This part is the body of a sealed 2.5-inch disk drive and holds everything else in place, within 69.85 × 100.45 × 15 mm. With x from the centreline, y from the plug end and z from the cover side, M3 holes lie at y 14 and 90.6: at x ±30.86 in the top, and at z 12 in both sides. The motor's 7 mm sleeve is at (0, 34.5), seated at z 11.2, and carries 65 mm disks between z 2.7 and 7.9. The arm's M2.5 pivot stud is at (−5.3, 72.2), seated at z 10.1, and its magnets need a seat at z 13.3. The cover's M2 screws at x ±32, y 3, 69 and 97.2 seat at z 1.4, with a seal land at z 2.2. The board lies at z 13.2, and the 46.4 mm wide plug is centred on x 4.8. The heads' ramp has an M1.6 screw at (30.9, 52.9), seated at z 6.5, and the arm's latch turns on a 1 mm pin at (−24.2, 87), seated at z 8.6. The cover-side magnet plate has M2 screws at (−29.5, 76.7) and (−12.3, 95.8), seated at z 4.7. The flex circuit's 9 × 4.4 mm header passes through the floor at (20.3, 84.5), between M1.6 screws at y 78.7 and 90.3. It must survive 200 g; 1,000,000 are needed a year.

At a million a year, a body with this many levels is die-cast, here in aluminium A380. The casting is coated first, and then only the seats, the sealing land and the holes are machined, so that no coat narrows the threads or the motor's bore. Draft is 1° on the outer walls and 2° on the disk chamber's.

The wall round the disks is 1.6 mm thick at the mouth along the sides and 1.2 mm at the plug end, with the disks 0.45 to 0.63 mm away from it. The floor is 2.2 mm thick over most of the disks and 1.1 mm where the arm sweeps. The magnets' seat at z 13.3 would break through it, so a deck rises there to z 14.5 and leaves 1.2 mm of metal.

The cover's bosses stand 0.8 mm above the sealing land. Both are milled in one set-up, because their difference sets the seal's squeeze. Along each side, a lug at every M3 station takes both the top hole and the side hole, and a rib joins the lugs. A notch at the plug end makes room for the plug.

The part in CadQuery (millimetres):

```python
"""Base."""

from math import atan2, cos, degrees, radians, sin, tan

import cadquery as cq


def polar(r, angle, about=(0, 0)):
    return (about[0] + r * cos(radians(angle)), about[1] + r * sin(radians(angle)))


def mirrored(half):
    """A closed list of corners from the half that lies at +y."""
    return [*half, *[(x, -y, *r) for x, y, *r in reversed(half)]]


def turn(angle):
    return cq.Location((0, 0, 0), (0, 0, 1), angle)


def place(location, point):
    """Where a point (x, y) of a location lies in the frame of the drive."""
    return tuple((location * cq.Location((*point, 0))).toTuple()[0][:2])


QUADRANTS = ((-1, -1), (1, -1), (1, 1), (-1, 1))
PITCH = {1.6: 0.35, 2: 0.4, 2.5: 0.45, 3: 0.5}
DRIVE_W, DRIVE_L, DRIVE_H = 69.85, 100.2, 15
SIDE = DRIVE_W / 2
MOUNT_X, MOUNT_YS, MOUNT_Z = 30.86, (14, 90.6), 12
MOUNTS = [(s * MOUNT_X, y) for s in (-1, 1) for y in MOUNT_YS]
SIDE_MOUNTS = [(y, MOUNT_Z) for y in MOUNT_YS]
MOUNT_PAD_D, MOUNT_DEPTH, SIDE_DEPTH = 5.4, 3, 3.6  # the standard lets a screw enter 3 at most
COVER_Z, RIM_Z, RELIEF_Z, PARTING_Z = 1.4, 2.2, 4.7, 10.1
FLOOR_Z, DOME_Z, TERRACE_Z, BOARD_Z, DECK_Z = 11.2, 12.4, 12.8, 13.2, 14.5
CEILING_Z, ARM_CEILING_Z, MOTOR_SEAT_Z, YOKE_SEAT_Z = 9, 10.1, 11.2, 13.3
OUTER_DRAFT, INNER_DRAFT, RIB_T, CAST_R = 1, 2, 1.3, 0.5
SPINDLE, PIVOT, PORT = (0, 34.5), (-5.3, 72.2), (0, 88)
PORT_D, PORT_RECESS_D, PORT_RECESS, DOME_D, SPINDLE_BOSS_D = 4, 10.2, 0.2, 28, 9.8
SHROUD_R, DUCT_R, DUCT_ANGLE = 33.15, 38, 225
DECK = [(-34, 56.5, 0), (-23.5, 56.5, 4), (-12, 63, 1.5), (-12, 76, 4), (-7, 78.8, 4), (5.6, 78, 0.8),
        (5.6, 99.3, 0.8), (-25.3, 99.3, 0.8), (-25.3, 94.5, 0.8), (-34, 94.5, 0)]
TERRACE = [(-26, 54.5, 1), (-7, 54.5, 3), (7, 70, 3), (7, 80, 1), (-26, 80, 1)]
ARM_ROOM = [(-16, 68, 2), (9, 38.5, 2), (15, 38.5, 2), (28.4, 52, 2), (28.4, 63.8, 2), (20, 71, 2),
            (-2, 82, 2), (-16, 82, 2)]
YOKE_ROOM = [(-27.8, 58.2, 1.5), (-23.8, 58.2, 2), (-13.4, 64.2, 1.5), (-13.4, 76.6, 4), (-7.5, 80.1, 4),
             (4.1, 79.6, 1.5), (4.1, 97.6, 1.5), (-23.5, 97.6, 1.5), (-27.8, 86, 2)]
CORNER_R, STEP_Y, RIB_YS, BOARD_BOSS_D, COVER_BOSS_D = 2, 11, (9, 76), 3.6, 4.4
RELIEFS, SPARE_BOSS = [(-40, -30.6, -5, 6.5), (22.1, 40, -5, 6.5, 1)], (25.8, 2.8)
COVER_SCREWS = [(s * 32, y) for s in (-1, 1) for y in (3, 69, 97.2)]
BOARD_SCREWS = [(-30.1, 2.7), (30.1, 2.7), (8.7, 16.5), (-30, 50.2), (10.6, 84.5), (30, 84.5)]
BOARD_PINS, BOARD_PIN_D = [(24.8, 13.4), (25.2, 90.4)], 1.8
SLEEVE_D = 7
MOTOR_ROOM_D = 25.4
TERMINAL, TERMINAL_D = (SPINDLE[0] - 7.5, SPINDLE[1]), 4
PARK, SWING = -22, 37
STUD_D = 2.5
TAB_X = 37.3
COIL_Z = 6.5
COIL_T = 2
COVER_YOKE_T = 2.5
YOKE_Z = 2.2
COVER_FACE_Z = YOKE_Z + COVER_YOKE_T
YOKE_ANGLE = PARK + 180 - SWING / 2
EARS = [polar(24.6, a) for a in (30, -33)]
YOKE_PINS, YOKE_PIN_D = mirrored([polar(12.3, 60)]), 2
LATCH_AT, LATCH_SWING, LATCH_HALF, LATCH_PIN_D, LATCH_PIN_L = (24, 1), 6, 0.7, 1, 7
LATCH_Z, LATCH_SEAT_Z = COVER_FACE_Z + 0.2, COIL_Z + COIL_T + 0.1
WEIGHT_AT = (2, 6.4)
WEIGHT_D = 3.6
RAMP_ANGLE, RAMP_SCREW, RAMP_SEAT_Z, RAMP_SEAT_D = -26.25, (41, -1.3), 6.5, 3.8
RAMP_WALL, RAMP_PEG_D, RAMP_PEG_Z = (TAB_X + 0.3, TAB_X + 1.6), 1.25, 10.2
RAMP_PEG = (sum(RAMP_WALL) / 2, 3.6)
HEADER = (20.3, 84.5)
HEADER_L = 9
HEADER_W = 4.4
HEADER_SCREWS = [(HEADER[0], HEADER[1] + s * 5.8) for s in (-1, 1)]
HEADER_PLAY = 0.8
ON_PIVOT = cq.Location((*PIVOT, 0))
ON_YOKE, ON_RAMP = (ON_PIVOT * turn(a) for a in (YOKE_ANGLE, RAMP_ANGLE))
ON_LATCH = ON_YOKE * cq.Location((*LATCH_AT, 0))
*YOKE_SCREWS, LATCH_PIN_AT = (place(ON_YOKE, p) for p in (*EARS, LATCH_AT))
RAMP_SCREW_AT, RAMP_PEG_AT = (place(ON_RAMP, p) for p in (RAMP_SCREW, RAMP_PEG))
PLUG_X = 4.8
PLUG_L = 7.6
PLUG_NOTCH_W = 47
PLUG_NOTCH_Z = 9.2
BOARD_T = 0.8


def drafted(face, height, draft):
    """A prism on a face at z = 0, narrowing by the draft angle; arcs must meet their neighbours tangentially."""
    inset, up = height * tan(radians(draft)), cq.Vector(0, 0, height)
    edges = face.outerWire().Edges()
    if len(edges) == 1:
        r = edges[0].radius()
        return cq.Solid.makeCone(r, r - inset, height, edges[0].arcCenter(), cq.Vector(0, 0, 1))

    # Each edge with its start, middle and end, and the normals there that point into the face
    sides = []
    for edge in edges:
        points = [edge.positionAt(t) for t in (0, 0.5, 1)]
        normals = [up.cross(edge.tangentAt(t)).normalized() for t in (0, 0.5, 1)]
        probe = points[1] + normals[1] * 0.01
        if cq.Vertex.makeVertex(*probe.toTuple()).distance(face) > 0.005:
            normals = [n * -1 for n in normals]
        sides.append((edge, points, normals))
    ends = [(points[i], normals[i]) for _, points, normals in sides for i in (0, 2)]

    def raised(point):
        a, b = (n for p, n in ends if (p - point).Length < 1e-4)
        return point + (a + b) * (inset / (1 + a.dot(b))) + up

    faces, rim = [face], []
    for edge, (start, middle, end), normals in sides:
        top_start, top_end = raised(start), raised(end)
        if edge.geomType() == "LINE":
            rim.append(cq.Edge.makeLine(top_start, top_end))
            wall = cq.Wire.makePolygon([start, end, top_end, top_start], close=True)
            faces.append(cq.Face.makeFromWires(wall))
        else:
            r, centre = edge.radius(), edge.arcCenter()
            moved = middle + normals[1] * inset
            rim.append(cq.Edge.makeThreePointArc(top_start, moved + up, top_end))
            span = edge.Length() / r
            first = atan2(middle.y - centre.y, middle.x - centre.x) - span / 2
            cone = cq.Solid.makeCone(r, (moved - centre).Length, height, centre, cq.Vector(0, 0, 1), degrees(span))
            cone = cone.rotate(centre, centre + up, degrees(first))
            faces += [f for f in cone.Faces() if f.geomType() == "CONE"]
    faces.append(cq.Face.makeFromWires(cq.Wire.assembleEdges(rim)))
    return cq.Solid.makeSolid(cq.Shell.makeShell(faces))


def pad(sketch, start, end, draft=0, radius=0):
    """Extrudes a sketch from one level to another, narrowing by the draft angle; radius rounds the far end."""
    solids = []
    for face in sketch.Faces():
        height = abs(end - start)
        if draft:
            solid = drafted(face, height, draft)
        else:
            solid = cq.Solid.extrudeLinear(face, cq.Vector(0, 0, height))
        if radius:
            far = max(solid.Faces(), key=lambda f: f.Center().z)
            solid = solid.fillet(radius, far.Edges())
        solid = solid if end > start else solid.mirror("XY")
        solids.append(solid.translate(cq.Vector(0, 0, start)))
    return cq.Workplane(obj=cq.Compound.makeCompound(solids))


def outline(corners):
    """A sketch from corners (u, v) or (u, v, radius)."""
    face = cq.Face.makeFromWires(cq.Wire.makePolygon([cq.Vector(c[0], c[1], 0) for c in corners], close=True))
    for u, v, radius in (c for c in corners if c[2:] and c[2]):
        corner = cq.Vector(u, v, 0)
        face = face.fillet2D(radius, [min(face.Vertices(), key=lambda p: (p.Center() - corner).Length)])
    return face


def rect(u0, u1, v0, v1, radius=0):
    return outline([(u0, v0, radius), (u1, v0, radius), (u1, v1, radius), (u0, v1, radius)])


def rounds(diameter, *centres):
    return cq.Compound.makeCompound([
        cq.Face.makeFromWires(cq.Wire.makeCircle(diameter / 2, cq.Vector(x, y, 0), cq.Vector(0, 0, 1)))
        for x, y in centres
    ])


def duct_wedge(half_angle):
    """A wedge from the spindle out through the duct."""
    return outline([SPINDLE, *[polar(60, DUCT_ANGLE + s * half_angle, SPINDLE) for s in (-1, 1)]])


def chamber():
    # The sealed room of the drive, as its mouth lies in the rim
    duct = duct_wedge(12).intersect(rounds(2 * DUCT_R, SPINDLE))
    room = rounds(2 * SHROUD_R, SPINDLE).fuse(rect(-SHROUD_R, SHROUD_R, 49.5, DRIVE_L - 1.5), duct).clean()
    room = room.cut(
        rounds(6.4, *COVER_SCREWS[1::3]), rect(28.6, 36, 87.3, 102), rect(-36, -28.6, 87.3, 102)
    ).clean()
    face = room.Faces()[0]
    # The circles may start in a vertex at the height of their centres, which is no corner
    centre_ys = (SPINDLE[1], COVER_SCREWS[1][1])
    corners = [v for v in face.Vertices() if all(abs(v.Center().y - y) > 1 for y in centre_ys)]
    return face.fillet2D(1.2, corners)


def make_base_casting():
    """The base without its holes."""
    base = pad(rect(-SIDE, SIDE, 0, DRIVE_L, CORNER_R), PARTING_Z, RIM_Z, OUTER_DRAFT)
    upper = [(-SIDE, STEP_Y), (SIDE, STEP_Y), (SIDE, DRIVE_L, CORNER_R), (-SIDE, DRIVE_L, CORNER_R)]
    base = (
        base.union(pad(outline(upper), PARTING_Z, FLOOR_Z, OUTER_DRAFT))
        .union(pad(rounds(DOME_D, SPINDLE), FLOOR_Z, DOME_Z, 10))
        .union(pad(rounds(SPINDLE_BOSS_D, SPINDLE), DOME_Z, BOARD_Z + BOARD_T, 2))
        .union(pad(outline(TERRACE), FLOOR_Z, TERRACE_Z, 5))
        .union(pad(outline(DECK), FLOOR_Z, DECK_Z, 3, radius=CAST_R))
        .cut(pad(rounds(PORT_RECESS_D, PORT), DECK_Z, DECK_Z - PORT_RECESS))
        .union(pad(rect(HEADER[0] - 7, HEADER[0] + 7, HEADER[1] - 8.5, HEADER[1] + 8.5, 1.5), FLOOR_Z, TERRACE_Z, 5))
        .union(pad(rect(4, SIDE - 2, DRIVE_L - 1.7, DRIVE_L - 0.2), FLOOR_Z, BOARD_Z, 2))
    )
    for s in (-1, 1):
        ridge = rect(s * (SIDE - RIB_T), s * SIDE, CORNER_R, DRIVE_L - CORNER_R)
        base = base.union(pad(ridge, PARTING_Z, BOARD_Z + BOARD_T, OUTER_DRAFT))
        base = base.union(pad(rect(s * (SIDE - RIB_T), s * SIDE, *RIB_YS), PARTING_Z, DRIVE_H, OUTER_DRAFT))
        for y in MOUNT_YS:
            r, nose = MOUNT_PAD_D / 2, s * (MOUNT_X - MOUNT_PAD_D / 2)
            lug = [(s * SIDE, y - r), (s * SIDE, y + r), (nose, y + r, r - 0.2), (nose, y - r, r - 0.2)]
            base = base.union(pad(outline(lug), PARTING_Z, DRIVE_H, OUTER_DRAFT))
    base = base.union(pad(rounds(BOARD_BOSS_D, *BOARD_SCREWS), PARTING_Z, BOARD_Z, 2))
    base = base.union(pad(rounds(BOARD_PIN_D + 0.2, *BOARD_PINS), FLOOR_Z, DECK_Z, 3))
    notch = PLUG_X - PLUG_NOTCH_W / 2, PLUG_X + PLUG_NOTCH_W / 2
    base = base.cut(pad(rect(*notch, -1, PLUG_L + 0.5), PARTING_Z, PLUG_NOTCH_Z))
    for relief in RELIEFS:
        base = base.cut(pad(rect(*relief), RIM_Z, RELIEF_Z, INNER_DRAFT))
    base = (
        base.union(pad(rounds(COVER_BOSS_D, SPARE_BOSS), RELIEF_Z, RIM_Z, 2))
        .union(pad(rounds(COVER_BOSS_D, *COVER_SCREWS[::3]), RELIEF_Z, COVER_Z, 3))
        .union(pad(rounds(COVER_BOSS_D - 0.4, *COVER_SCREWS[1::3], *COVER_SCREWS[2::3]), RIM_Z, COVER_Z, 3))
    )

    # The inside
    base = (
        base.cut(pad(chamber(), RIM_Z, CEILING_Z, INNER_DRAFT, radius=CAST_R))
        .union(pad(rect(notch[0] - 1.2, notch[1] + 1.2, 0.5, PLUG_L + 1.7), PLUG_NOTCH_Z, PLUG_NOTCH_Z - 1, 10))
        .cut(pad(rounds(6, polar(38.2, 313, SPINDLE)), RIM_Z, CEILING_Z - 1.5, 3, radius=CAST_R))
        .cut(pad(outline(ARM_ROOM), CEILING_Z, ARM_CEILING_Z, 5, radius=CAST_R))
        .cut(pad(rounds(MOTOR_ROOM_D, SPINDLE), CEILING_Z, MOTOR_SEAT_Z, 5, radius=CAST_R))
        .cut(pad(outline(YOKE_ROOM), CEILING_Z, YOKE_SEAT_Z, 3, radius=CAST_R))
        .cut(pad(outline(header_window(HEADER_PLAY)), CEILING_Z, TERRACE_Z, 3))
    )
    levels = CEILING_Z, COVER_Z + 0.2
    duct_wall = (
        pad(duct_wedge(6), *levels, 1.5)
        .intersect(pad(rounds(2 * (SHROUD_R + 1.4), SPINDLE), *levels, 1.5))
        .cut(pad(rounds(2 * (SHROUD_R - 0.2), SPINDLE), *levels, -1.5))
    )
    base = base.union(duct_wall)
    x, y = RAMP_SCREW_AT
    levels = ARM_CEILING_Z, RAMP_SEAT_Z + 0.3
    ramp_seat = pad(rect(x - 2.1, SHROUD_R + 1, y - 4.5, y + 2.1, 2), *levels, 2).cut(
        pad(rounds(2 * SHROUD_R, SPINDLE), *levels, -2)
    )
    base = base.union(ramp_seat)
    base = base.union(pad(rounds(RAMP_SEAT_D, RAMP_SCREW_AT), RAMP_SEAT_Z + 0.3, RAMP_SEAT_Z))
    for x, y in YOKE_SCREWS:
        if y > 90:
            to_wall = rect(x - 2.3, x + 2.3, y - 2.3, DRIVE_L - 0.5, 2)
        else:
            to_wall = rect(0.5 - SIDE, x + 2.3, y - 2.3, y + 2.3, 2)
        base = base.union(pad(to_wall, YOKE_SEAT_Z, COVER_FACE_Z, 1.5))
    pins = rounds(YOKE_PIN_D + 0.05, *YOKE_PINS).moved(ON_YOKE)
    base = base.union(pad(pins, YOKE_SEAT_Z, YOKE_SEAT_Z - 1.5, 3))
    base = base.union(pad(rect(-2, 6, -7, 8.5, 1).moved(ON_LATCH), YOKE_SEAT_Z, LATCH_SEAT_Z, 2))
    swung = place(turn(-LATCH_SWING), WEIGHT_AT)[0] + WEIGHT_D / 2
    for stop in (rect(LATCH_HALF, 3, -5.5, -3), rect(swung, 6.4, 2, 8.5)):
        base = base.union(pad(stop.moved(ON_LATCH), LATCH_SEAT_Z, COIL_Z, 1))
    return base


def header_window(play):
    x, y = HEADER
    return [(x + a * (HEADER_L + play) / 2, y + b * (HEADER_W + play) / 2, 1) for a, b in QUADRANTS]


BOARD_SIDE_TAPS = [(3, DRIVE_H, DRIVE_H - MOUNT_DEPTH, MOUNTS), (1.6, BOARD_Z, BOARD_Z - 2.75, BOARD_SCREWS)]
COVER_SIDE_TAPS = [(2, COVER_Z, COVER_Z + 4.1, COVER_SCREWS), (2, COVER_FACE_Z, COVER_FACE_Z + 4, YOKE_SCREWS),
                   (1.6, RAMP_SEAT_Z, RAMP_SEAT_Z + 2.6, [RAMP_SCREW_AT]), (1.6, CEILING_Z, CEILING_Z + 2.55, HEADER_SCREWS)]
PIN_HOLES = [(RAMP_PEG_D, CEILING_Z, RAMP_PEG_Z, RAMP_PEG_AT), (LATCH_PIN_D, LATCH_SEAT_Z, LATCH_Z + LATCH_PIN_L, LATCH_PIN_AT)]

base = make_base_casting()
for d, centre in ((SLEEVE_D, SPINDLE), (TERMINAL_D, TERMINAL), (PORT_D, PORT), (STUD_D, PIVOT)):
    base = base.cut(pad(rounds(d, centre), CEILING_Z, DRIVE_H))
for d, face, end, centre in PIN_HOLES:
    base = base.cut(pad(rounds(d, centre), face, end))
for d, face, end, places in BOARD_SIDE_TAPS + COVER_SIDE_TAPS:
    base = base.cut(pad(rounds(d, *places), face, end))
    base = base.cut(pad(rounds(d - PITCH[d], *places), face, end + (1.5 if end > face else -1.5) * PITCH[d]))
for s in (-1, 1):
    for d, depth in ((3, SIDE_DEPTH), (3 - PITCH[3], SIDE_DEPTH + 1.5 * PITCH[3])):
        holes = (
            cq.Workplane("YZ", origin=(s * SIDE, 0, 0))
            .pushPoints(SIDE_MOUNTS)
            .circle(d / 2)
            .extrude(-s * depth)
        )
        base = base.cut(holes)

result = base
```
